A door bolt is moved by a swivel, which must stay put at either end of its swing when the door slams. This spring presses on it from below.

In mm, from the swivel's axis, x along the bolt and y up:
- Hub radius 6, with two flats 5.5 from the axis. One faces straight down at each end of the swing.
- Two case walls, inner faces 13 apart, 1.2 thick. Each has slots 3.1 long centred on x -9.5 and x 15.5, open from y -5.5 to -4.2.
- The spring goes in from the side before the second wall closes, with no fasteners.
- It may add at most 0.1 N m to the turning effort.
- 73,000 openings; dry.

150,000 a year.

The slots ask for a flat strip with a tenon at each corner, so I blank it from hard spring steel and leave it straight; the hub does the bending. It is 0.3 mm thick and 12 mm wide, with tenons 3 mm long and 15.4 mm across their tips, flush with the outside of the walls. Shoulders 12.9 mm wide centre it between them.

The hub pushes the strip down 0.3 mm on a flat and 0.8 mm on the round. Between the slots' inner edges, 22 mm apart, that is about 9 N and 23 N. At 0.8 mm the stress is 23 x 8 x 14 / 22 / 0.18 = about 650 MPa, which spring steel bears.

To leave a flat, the hub must climb over an edge 2.4 mm off centre: at most 23 x 2.4 = 55 N mm plus friction, inside the 0.1 N m. Force grows with the cube of thickness, so 0.5 mm strip would be 4.6 times as stiff and break that limit.

The model, in FreeCAD:

```python
"""Leaf spring, lying flat. x is the brief's; z is the brief's y, from the strip's underside at y -5.5."""

import FreeCAD as App
import Part
from FreeCAD import Vector

ROUND = 0.5
CASE_T = 1.2
CASE_IN = 6.5
LEAF_X = (-9.5, 15.5)
LEAF_W = 12
LEAF_T = 0.3
SLOT = (3, 1.3)


def rect(w, h, x=0, r=ROUND):
    plate = Part.makeBox(w, h, LEAF_T, Vector(x - w / 2, -h / 2, 0))
    corners = [e for e in plate.Edges if e.BoundBox.ZLength > LEAF_T / 2]
    return plate.makeFillet(r, corners)


def tenoned(x0, x1, width, tenons):
    """A strip between the case's walls, with tenons in their slots."""
    strip = rect(x1 - x0, width, (x0 + x1) / 2)
    for x in tenons:
        strip = strip.fuse(rect(SLOT[0] + 2, 2 * CASE_IN - 0.1, x))
        strip = strip.fuse(rect(SLOT[0], 2 * (CASE_IN + CASE_T), x))
    return strip.removeSplitter()


result = tenoned(*LEAF_X, LEAF_W, LEAF_X)
Part.show(result)
```
